- Lets caught oil out through the floor of a filter can, into a hose fitting below.
- Floor: steel plate 6 thick, with a hole of 15.25 for this part. Datum: the floor's outer (lower) face and the hole's axis.
- Fitting: R1/4 male taper thread with sealant, 10 engaged, entering from below. The port is G1/4 female to ISO 228.
- No oil may stand on the floor because of a raised edge at the outlet.
- The joint to the floor is permanent and gas-tight, and must not distort the thread.
- Mineral oil and water at 5 to 80 C. Leak test at 0.05 MPa.
- Quantity: 600 a year.

The oil must leave completely, so the inner end sets the shape. A 15 mm spigot, 6 long, fills the floor's thickness and ends flush with its inner face. The spigot also centres the part in its 15.25 hole, and the shoulder behind it takes the weld.

It is turned from 20 mm bar in S235, chosen over free-cutting steel because it is welded. The body is 30 long. The G1/4 thread is 14 deep for a fitting that engages 10, so it ends 16 mm short of the shoulder and the weld's heat.

One 11.8 drill makes both the tapping core and the drain passage. A 14 mm countersink leads the fitting in. The wall outside the thread is 3.4.

The model, in CadQuery:

```python
"""Drain stub, drawn upside down: the fitting's mouth is at z = 0, and the shoulder that meets the floor's outer face is at z = -30."""

import cadquery as cq

PLATE_T = 6
EDGE = 0.5
PORT_D = 13.157
PORT_CORE = 11.8
PORT_MOUTH = 14
PORT_DEPTH = 14
SPIGOT_D = 15
SPIGOT_L = PLATE_T
STUB_D = 20
STUB_L = 30

outside = STUB_D
length = STUB_L

result = (
    cq.Workplane("XY")
    .circle(outside / 2)
    .extrude(-length)
    .faces("<Z")
    .workplane()
    .circle(SPIGOT_D / 2)
    .extrude(SPIGOT_L)
    .faces("<Z or >Z")
    .edges()
    .chamfer(EDGE)
    .faces(">Z")
    .workplane()
    .cskHole(PORT_CORE, PORT_MOUTH, 90)
    .faces(">Z")
    .workplane()
    .hole(PORT_D, PORT_DEPTH)
)
```
